The driven link of a small underwater delta arm turns with a motor shaft and swings a pair of rods. Three arms with three links each, on two vehicles, make eighteen a year.

- The shaft is 20 mm across, with a 6 x 6 x 14 mm key whose top is 12.5 mm from the axis.
- The rods' ball joints are 150 mm from the shaft's axis, 25 mm to either side of the link's mid-plane. Each has an M5 stud, 7 mm long, that seats 8 mm from the mid-plane.
- On the drive side, screw heads on a 60 mm circle stand within 10 mm of the mid-plane. The link sweeps past them.
- Torque is 20 N·m, with peaks of 50.
- There must be no play at the shaft, and the link must come off for service.
- It moves fast in sea water, so keep it light.

The studs seat 8 mm either side of the mid-plane, so the link is 16 mm thick and passes the screw heads with 2 mm to spare. One M5 thread through the end takes both studs, which fill 14 of its 16 mm.

It is milled from 6061-T6 and hard anodised. The outline tapers from a 38 mm hub to an 18 mm eye, and a slot 86 x 9 mm takes weight out of the middle. Bending hardly matters. At the peak, 333 N at the end gives about 13 MPa where the slot starts and 9 where it ends, with the link taken as one beam. The strips beside the slot also bend singly: each takes 167 N over 77 mm, which adds at most 50 MPa at the outer end, where they are 7 mm deep. That makes about 60 MPa, a fifth of the alloy's yield.

The shaft joint is the hard-worked place. The hub has a broached keyway and a 3.5 mm slit, which one M5 screw closes to take out the play. At 20 N·m the key presses with 2,000 N on about 8 x 2.5 mm, or 100 MPa. At 50 N·m, with no help from the clamp, that becomes 250 MPa. The alloy yields at 276, so the clamp screw must be kept tight. Its head sits in a spot face 10 mm across, sunk 0.2 mm into the lug's flat. On the plain lug the head wouldn't sit flat: it would overlap the fillet between lug and hub by 1.5 mm, where the fillet rises 0.3 mm.

CAD program (build123d, mm):

```python
"""Upper link."""

from collections import namedtuple
from math import acos, cos, degrees, radians, sin
from build123d import *

Bore = namedtuple("Bore", "at way d depth thread pitch", defaults=(0, 0))
PITCH = {3: 0.5, 4: 0.7, 5: 0.8, 6: 1, 8: 1.25, 10: 1.5, 12: 1.75, 16: 2}
CLEAR = {3: 3.4, 4: 4.5, 5: 5.5, 6: 6.6, 8: 9, 10: 11, 12: 13.5, 16: 17.5}
Y = Vector(0, 1, 0)
Z = Vector(0, 0, 1)
LOW = (Align.CENTER, Align.CENTER, Align.MIN)


def polar(radius, angle):
    return radius * cos(radians(angle)), radius * sin(radians(angle))


UPPER_LINK = 150
LINK_T, LINK_HUB, LINK_EYE, LINK_LUG, LINK_SLIT, LINK_SCREW, LINK_WINDOW = 16, 19, 9, (29, 11), 3.5, 20, (32, 118, 9)
LINK_SPOT = (10, 0.2)  # spot face for the clamp screw: width, depth below the lug's flat
OUT_D = 20
KEY = (6, 14)


def drill(bores):
    """Cuts the bores. A thread is drawn plain, at its major diameter; the core hole runs on below it."""
    for bore in bores:
        with Locations(Plane(bore.at, z_dir=bore.way)):
            Cylinder(bore.d / 2, bore.thread or bore.depth, align=LOW, mode=Mode.SUBTRACT)
            if 0 < bore.thread < bore.depth:
                Cylinder((bore.d - (bore.pitch or PITCH[bore.d])) / 2, bore.depth, align=LOW, mode=Mode.SUBTRACT)


def holes(points, d):
    with Locations(*points):
        Circle(d / 2, mode=Mode.SUBTRACT)


LINK_BORES = [Bore((-LINK_SCREW, LINK_LUG[1], 0), -Y, CLEAR[5], LINK_LUG[1]), Bore((-LINK_SCREW, -LINK_LUG[1], 0), Y, 5, LINK_LUG[1], LINK_LUG[1])]
LINK_BORES += [Bore((-LINK_SCREW, LINK_LUG[1] - LINK_SPOT[1], 0), Y, LINK_SPOT[0], 3)]  # cuts outward, through the fillet beside the screw's head
LINK_KEYWAY = OUT_D / 2 + 2.8


def link_outline():
    lean = acos((LINK_HUB - LINK_EYE) / UPPER_LINK)
    hub, eye = polar(LINK_HUB, degrees(lean)), polar(LINK_EYE, degrees(lean))
    with BuildSketch() as sketch:
        Circle(LINK_HUB)
        with Locations((UPPER_LINK, 0)):
            Circle(LINK_EYE)
        Polygon((hub[0], -hub[1]), (UPPER_LINK + eye[0], -eye[1]), (UPPER_LINK + eye[0], eye[1]), hub, align=None)
        Rectangle(LINK_LUG[0], 2 * LINK_LUG[1], align=(Align.MAX, Align.CENTER))
        fillet(vertices().filter_by(lambda v: abs(abs(v.Y) - LINK_LUG[1]) < 0.01), 3.5)
        with Locations(((LINK_WINDOW[0] + LINK_WINDOW[1]) / 2, 0)):
            SlotOverall(LINK_WINDOW[1] - LINK_WINDOW[0], LINK_WINDOW[2], mode=Mode.SUBTRACT)
        holes([(0, 0)], OUT_D + 0.02)
    return sketch.sketch


with BuildPart() as link:
    extrude(link_outline(), amount=LINK_T / 2, both=True)
    Box(LINK_KEYWAY, KEY[0] + 0.02, LINK_T, align=(Align.MIN, Align.CENTER, Align.CENTER), mode=Mode.SUBTRACT)
    Box(2 * LINK_LUG[0], LINK_SLIT, LINK_T, align=(Align.MAX, Align.CENTER, Align.CENTER), mode=Mode.SUBTRACT)
    drill(LINK_BORES + [Bore((UPPER_LINK, 0, LINK_T / 2), -Z, 5, LINK_T, LINK_T)])

result = link.part
```
